Tools for a 50 kg industrial arm bolt to a face to ISO 9409-1-100-6-M8: six M8 threads on a 100 mm circle, a 63 mm centring recess and an 8 mm dowel hole on the circle. This part provides that face on the last reducer.

The reducer's output is 84 mm across, with a spigot 19.95 mm in diameter and 5 mm high, six M8 threads on a 44 mm circle and a 4 mm dowel hole on the same circle, midway between two of them. Round it the reducer's case, 122 mm across, stands still, 1 mm behind the output's face. The tool face must lie 17 mm from the output. Tools are changed often, so the threads must last. Peak loads are 230 N m of twist and 400 N m of tilt. 60 are made a year.

Frequent tool changes settle the material: threads in C45 steel outlast those in aluminium. The shape is a disc, turned, then drilled from one side and painted on its rim alone. Faces, recess, bore and holes stay bare and are oiled: the bore has only 0.05 mm of play on the spigot, and paint under the screws would cost clamping.

It is 116 mm across, which leaves 4 mm outside the M8 threads. The reducer's case stands still 1 mm behind them: in holes open at the back, a tool's screw that reaches in more than 18 mm would jam the axis. So these holes and the tool's dowel hole are blind, 13 mm deep, and leave a floor of 4 mm less the drill's point. A bottoming tap cuts 10 mm of thread, 1.25 diameters, which is enough in this steel. A tool's screws must reach in 8 to 10 mm; a longer one grounds before its head clamps the tool, so check that every head bears. The standard's outside is 125 mm, so a tool must centre in the recess, not on the rim.

The 63 mm recess is 11 mm deep and does two jobs. It centres the tool, and it hides the six screws that hold the part to the reducer. They have low button heads, 4.4 mm high, on a 6 mm floor, and so stay clear of a tool's spigot up to 6 mm long.

A 20 mm bore fits the output's spigot. Under peak tilt each screw sees 4 x 400 / (6 x 0.044) = 6 kN. Peak twist needs 17 kN of clamping from each at a friction of 0.1, which is close to what a button head allows, so the 4 mm dowel backs them up.

CAD program (CadQuery, mm):

```python
"""Heavy tool flange."""

import cadquery as cq

CLEAR = {3: 3.4, 4: 4.5, 5: 5.5, 6: 6.6, 8: 9, 10: 11, 12: 13.5, 16: 17.5, 20: 22}


class AXIS_6:
    """The reducer's output; `pin` is its dowel's diameter, length and angle on the bolt circle."""
    out_circle, out_screw, bolts, pin = 44, 8, range(30, 360, 60), (4, 10, 0)


class HEAVY_FLANGE:
    """ISO 9409-1-100-6-M8; `depth` is that of the tool's holes."""
    d, height, circle, screw, holes = 116, 17, 100, 8, 6
    recess_d, recess, dowel, depth = 63, 11, 8, 13


def level(z):
    return cq.Workplane("XY", origin=(0, 0, z))


def make_heavy_flange():
    """ISO 9409-1-100-6-M8."""
    k, r = HEAVY_FLANGE, HEAVY_FLANGE.d / 2
    floor = k.height - k.recess
    flange = (
        cq.Workplane("XZ")
        .polyline([(10, 0), (r, 0), (r, k.height - 1), (r - 1, k.height),
                   (k.recess_d / 2 + 0.5, k.height), (k.recess_d / 2, k.height - 0.5),
                   (k.recess_d / 2, floor), (10, floor)])
        .close()
        .revolve(360, (0, 0), (0, 1))
    )
    flange = (
        flange.copyWorkplane(level(floor))
        .polarArray(AXIS_6.out_circle / 2, AXIS_6.bolts.start, 360, len(AXIS_6.bolts))
        .hole(CLEAR[AXIS_6.out_screw], k.height)
        .polarArray(AXIS_6.out_circle / 2, AXIS_6.pin[2], 360, 1)
        .hole(AXIS_6.pin[0], k.height)
    )
    # The tool's holes are blind, so that no screw or pin meets the reducer's case; 10 mm of thread
    return (
        flange.copyWorkplane(level(k.height))
        .pushPoints([(k.circle / 2, 0)])
        .hole(k.dowel, k.depth)
        .polarArray(k.circle / 2, 180 / k.holes, 360, k.holes)
        .hole(k.screw, k.depth)
    )


result = make_heavy_flange()
```
